A small brushed motor drives the pump of a water toy through spur gears, and this pinion is the first of them. Distances are from the motor's front face. The shaft is 2 mm across, knurled, and ends at 9 mm; the gearbox wall is at 9.2 mm. The pinion drives a greased nylon wheel with 48 teeth of module 0.5, profile shift −0.3 and 20° pressure angle, which lies between 5.2 and 8.2 mm, its axis 14.25 mm away. On the side away from that wheel, a collar leaves a round space 6.5 mm across. The motor runs at about 10,500 rpm and gives up to 2.85 mN·m when it stalls. Production is 100,000 a year, and noise matters.

The centre distance settles the teeth: 2 × 14.25 / 0.5 = 57, less 48, leaves 9. So few teeth are thin at the root. I shift the profile by +0.3, which adds 0.11 mm to each tooth at the pitch circle, and the wheel's −0.3 keeps the centres unchanged. The tip is then 5.8 mm across and clears the collar by about 0.3 mm.

Load is small. Stalled, 2.85 mN·m is 1 N at the tip, and bends a 0.72 mm root over 3 mm of face at about 4 MPa. Moulded acetal is ample, and it runs more quietly on nylon than a metal pinion would.

The pinion is 3.6 mm long, from 5.0 to 8.6 mm, so it covers the wheel's face with a little to spare at both ends. Its bore is 1.98 mm, a 0.02 mm press on the knurled shaft. The wall under the teeth is only 0.8 mm, so a tighter fit would risk splitting it.

CAD program (OpenSCAD, mm):

```openscad
// Pinion. Its axis is z, which points away from the motor; the motor's front face is at z = 5.8.

$fn = 96;

PINION_BORE = 1.98;
MODULE = 0.5;
BACKLASH = 0.08;
PINION_SHIFT = 0.3;
MOTOR_TEETH = 9;
GEAR_W = 3;
FIRST_Y = 11;
PRESSURE = 20;
FLANK_STEPS = 12;

function polar(radius, angle) = radius * [cos(angle), sin(angle)];

// The involute function, in degrees.
function involute(a) = tan(a) * 180 / PI - a;

// The centre of the circle through three points.
function centre_of(a, b, c) =
    let (u = b - a, v = c - a, uu = u * u, vv = v * v)
    a + [v[1] * uu - u[1] * vv, u[0] * vv - v[0] * uu] / (2 * cross(u, v));

// An arc from a through b to c, of less than half a turn.
function arc(a, b, c) =
    let (
        m = centre_of(a, b, c),
        p = a - m,
        q = c - m,
        sweep = atan2(cross(p, q), p * q)
    )
    [for (i = [0:FLANK_STEPS])
        let (t = sweep * i / FLANK_STEPS)
        m + [p[0] * cos(t) - p[1] * sin(t), p[0] * sin(t) + p[1] * cos(t)]];

// The root radius of an involute wheel.
function root_of(module_size, count, shift) = module_size * count / 2 - module_size * (1.25 - shift);

// (radius, half angle) of a tooth from its base circle to its tip.
function flank_of(module_size, count, shift) =
    let (
        pitch = module_size * count / 2,
        base = pitch * cos(PRESSURE),
        tip = pitch + module_size * (1 + shift),
        thickness = module_size * (PI / 2 + 2 * shift * tan(PRESSURE)) - BACKLASH / 2,
        half = thickness / pitch / 2 * 180 / PI + involute(PRESSURE)
    )
    [
        [base, half],
        for (r = [(base + tip) / 2, tip]) [r, half - involute(acos(base / r))]
    ];

// A spur wheel with a tooth on +x.
module toothed(count, shift, z0, z1) {
    root = root_of(MODULE, count, shift);
    rise = flank_of(MODULE, count, shift);
    flank = arc(
        polar(rise[0][0], rise[0][1]),
        polar(rise[1][0], rise[1][1]),
        polar(rise[2][0], rise[2][1])
    );
    side = concat([polar(root, rise[0][1])], flank);
    last = len(side) - 1;
    tooth = concat(
        [for (p = side) [p[0], -p[1]]],
        [for (i = [0:last]) side[last - i]]
    );

    translate([0, 0, z0])
        linear_extrude(height = z1 - z0)
            polygon([
                for (k = [0:count - 1], p = tooth)
                    let (a = k * 360 / count)
                    [p[0] * cos(a) - p[1] * sin(a), p[0] * sin(a) + p[1] * cos(a)]
            ]);
}

module pinion() {
    difference() {
        toothed(MOTOR_TEETH, PINION_SHIFT, FIRST_Y - 0.2, FIRST_Y + GEAR_W + 0.4);
        cylinder(d = PINION_BORE, h = 20);
    }
}

pinion();
```
